- Two per caliper, 60,000 a year.
- Each pin clamps a sleeve to a bracket, keeps the brake pads on that sleeve, and guides the sliding caliper body.
- Datum: the bracket's wheel-side face. The bracket is 6.35 mm thick and tapped M10 x 1; the pin enters from the wheel side.
- Sleeve, on the wheel side: 28 mm long, 14 mm outside, 10.2 mm bore with a 0.4 mm chamfer at its outer end.
- The pads' holes are up to 15.9 mm long and 14.4 mm wide.
- Rubber boot, inboard: its bush grips an 8 mm slide from 18 to 43 mm. Its lip seats from 8.8 to 10.6 mm on a 7 mm diameter. The boot's closed end is at 47.3 mm.
- The body slides 3.8 mm inboard with wear and 3.6 mm outboard at most.
- The sleeve's foot must stay shut under 86 N m, the worst drag with the disc in its nominal place. That takes 32 kN of clamp.
- Greased slide; water and salt.

One headed screw does all three jobs. The 8 mm slide passes through the tapped hole, so the pin goes in from the wheel side. It reaches 43.5 mm inboard and stays short of the boot's end when the body moves 3.6 mm outboard.

Tightened to 55 N m, the pin gives about 55 / (0.16 × 0.010) = 34 kN. Over the thread's 64.5 mm² that is 530 MPa, so 23MnB4 is hardened to class 10.9. The thread runs 1.5 mm past both bracket faces, so every turn in the plate is used.

The 18 mm head covers the pads' longest hole. A 0.4 mm radius under it matches the sleeve's chamfer. The 8 mm socket is 5 mm deep in a 7 mm head, which leaves 2 mm of head below it. That is the thin place, and a tightening test must prove it.

Thread and lip groove are rolled, and the slide is ground for the rubber. Zinc plating resists salt.

The model, in OpenSCAD:

```openscad
// Guide pin. Tightened to 55 N m with thread locker, it clamps its sleeve to the bracket at z = 0;
// its head keeps the pads on and its long end slides in the boot

$fn = 96;

// with a groove for the lip of the boot
SLIDE_D = 8;
SLIDE_L = 43.5;
LIP_SEAT_D = 7;
LIP_SEAT_W = 2;

// M10 x 1, running on past both faces of the bracket
PIN_THREAD = 10;
PIN_PITCH = 1;
THREAD_SPARE = 1.5;

// for an ISO 2936 key
HEAD_D = 18;
HEAD_H = 7;
HEAD_ROOT = 0.4;
SOCKET_AF = 8;
SOCKET_DEPTH = 5;

SLEEVE_L = 28;
BRACKET_T = 6.35;

PIN_BLANK_R = (PIN_THREAD - 0.65 * PIN_PITCH) / 2;
THREAD_FOOT = -BRACKET_T - THREAD_SPARE;
LIP_SEAT_TOP = THREAD_FOOT - 1;
PIN_TOP = SLEEVE_L + HEAD_H;
eps = 0.01;

PIN_SHANK = [
    [PIN_BLANK_R, THREAD_SPARE + 0.5],
    [PIN_THREAD / 2, THREAD_SPARE + 1.5]
];
PIN_HEAD = [
    [HEAD_D / 2, SLEEVE_L],
    [HEAD_D / 2, PIN_TOP - 0.8],
    [HEAD_D / 2 - 0.8, PIN_TOP],
    [0, PIN_TOP]
];

r = SLIDE_D / 2;
seat = LIP_SEAT_D / 2;
groove = LIP_SEAT_TOP - LIP_SEAT_W;

slide = [
    [0, -SLIDE_L],
    [r - 0.5, -SLIDE_L],
    [r, 1 - SLIDE_L],
    [r, groove],
    [seat, groove],
    [seat, LIP_SEAT_TOP],
    [r, LIP_SEAT_TOP]
];
thread = [
    [PIN_BLANK_R, THREAD_FOOT],
    [PIN_THREAD / 2, THREAD_FOOT],
    [PIN_THREAD / 2, THREAD_SPARE],
    [PIN_BLANK_R, THREAD_SPARE]
];
head_root = [
    for (a = [180:-7.5:90])
        [PIN_THREAD / 2 + HEAD_ROOT * (1 + cos(a)), SLEEVE_L - HEAD_ROOT * (1 - sin(a))]
];

module socket() {
    translate([0, 0, PIN_TOP - SOCKET_DEPTH])
        cylinder(d = SOCKET_AF / cos(30), h = SOCKET_DEPTH + eps, $fn = 6);
}

difference() {
    rotate_extrude()
        polygon(concat(slide, thread, PIN_SHANK, head_root, PIN_HEAD));
    socket();
}
```
